A camera and a thermal sensor look at the crop through a window in a rover's electronics box. Design the frame that carries the window. Measure from the middle of the box's opening.

- Box: rim 190 x 61 mm; M3 threads 84 mm to either side, 19 mm up and down, in stops 1.4 mm proud.
- Gasket: closed-cell foam 2 mm thick, all round the rim, 2.5 mm wide along the walls, 1.3 between the stops and the opening.
- Window: acrylic, 177 x 48 x 3 mm, drilled for the same four screws.
- Camera: 24 x 24 mm, its middle 7 mm down. Its body reaches 5 mm behind the window and must end in front of the rim, because a plug lies there.
- Thermal sensor: 46 mm to one side, 4 mm down, with a nut 15 mm across flats behind the window.
- Leaves drag along the outside.
- Room toward the row: 12 mm from the rim.
- Rain; 50 a year, without a mould.

The camera sets the depth. The frame is 8 thick and holds the 3 mm window flush with its front, so the window's back lies 5 + 1.4 = 6.4 in front of the rim. The camera's 5 mm body ends 1.4 short of it.

I print the frame in PA12, since 50 a year don't pay for a mould. Outside it follows the rim, 190 x 61. Its back squeezes the gasket from 2 to 1.4, by 30%, which keeps the rain out.

The window drops into a front pocket of 177.4 x 48.4, with 0.2 of play all round. Behind it the opening is 159 x 42, which clears camera and nut. That leaves ledges 9 wide at the ends, where the four screws pass through window and frame together, and 3 wide along the sides for sealant.

All four outer edges are bevelled by 5.5, so that leaves slide over them. The bevel leaves 0.8 of rim round the pocket at the very front, widening to 3.2 at its floor.

CAD program (build123d, mm):

```python
"""Bezel. z = 0 is its back, which lies on the stops, 1.4 in front of the box's rim."""

from build123d import *

SIDES = (-1, 1)  # left, right
BOX_L = 190
BOX_H = 61
BEZEL_T = 8
BEZEL_BEVEL = 5.5
PANE_L = 177
PANE_H = 48
PANE_T = 3
LID_HOLES = [(x, y) for x in (-84, 84) for y in (-19, 19)]
CUT = Mode.SUBTRACT


def outline(points, plane=Plane.XY):
    """A face through corners (a, b) or (a, b, radius)."""
    with BuildSketch(plane) as sketch:
        with BuildLine():
            Polyline(*[p[:2] for p in points], close=True)
        make_face()
        for p in points:
            if len(p) > 2:
                fillet(sketch.vertices().sort_by_distance((*p[:2], 0))[0], p[2])
    return sketch.sketch


def block(xs, ys, zs, mode=Mode.ADD):
    with Locations((sum(xs) / 2, sum(ys) / 2, sum(zs) / 2)):
        Box(abs(xs[1] - xs[0]), abs(ys[1] - ys[0]), abs(zs[1] - zs[0]), mode=mode)


def pegs(d, points, z0, z1, mode=Mode.ADD):
    with Locations(*[(x, y, (z0 + z1) / 2) for x, y in points]):
        Cylinder(d / 2, abs(z1 - z0), mode=mode)


def holes(d, points, z0, z1):
    pegs(d, points, z0, z1, CUT)


with BuildPart() as bezel:
    block((-BOX_L / 2, BOX_L / 2), (-BOX_H / 2, BOX_H / 2), (0, BEZEL_T))
    extrude(outline([(BOX_H / 2, 1), (BOX_H / 2, BEZEL_T), (BOX_H / 2 - BEZEL_BEVEL, BEZEL_T)], Plane.YZ), BOX_L, both=True, mode=CUT)
    extrude(outline([(-BOX_H / 2, 1), (-BOX_H / 2, BEZEL_T), (BEZEL_BEVEL - BOX_H / 2, BEZEL_T)], Plane.YZ), BOX_L, both=True, mode=CUT)
    for end in SIDES:
        extrude(outline([(end * BOX_L / 2, 1), (end * BOX_L / 2, BEZEL_T), (end * (BOX_L / 2 - BEZEL_BEVEL), BEZEL_T)], Plane.XZ), BOX_H, both=True, mode=CUT)
    block((-PANE_L / 2 - 0.2, PANE_L / 2 + 0.2), (-PANE_H / 2 - 0.2, PANE_H / 2 + 0.2), (BEZEL_T - PANE_T, BEZEL_T), CUT)
    block((9 - PANE_L / 2, PANE_L / 2 - 9), (3 - PANE_H / 2, PANE_H / 2 - 3), (0, BEZEL_T), CUT)
    holes(3.4, LID_HOLES, 0, BEZEL_T)

result = bezel.part
```
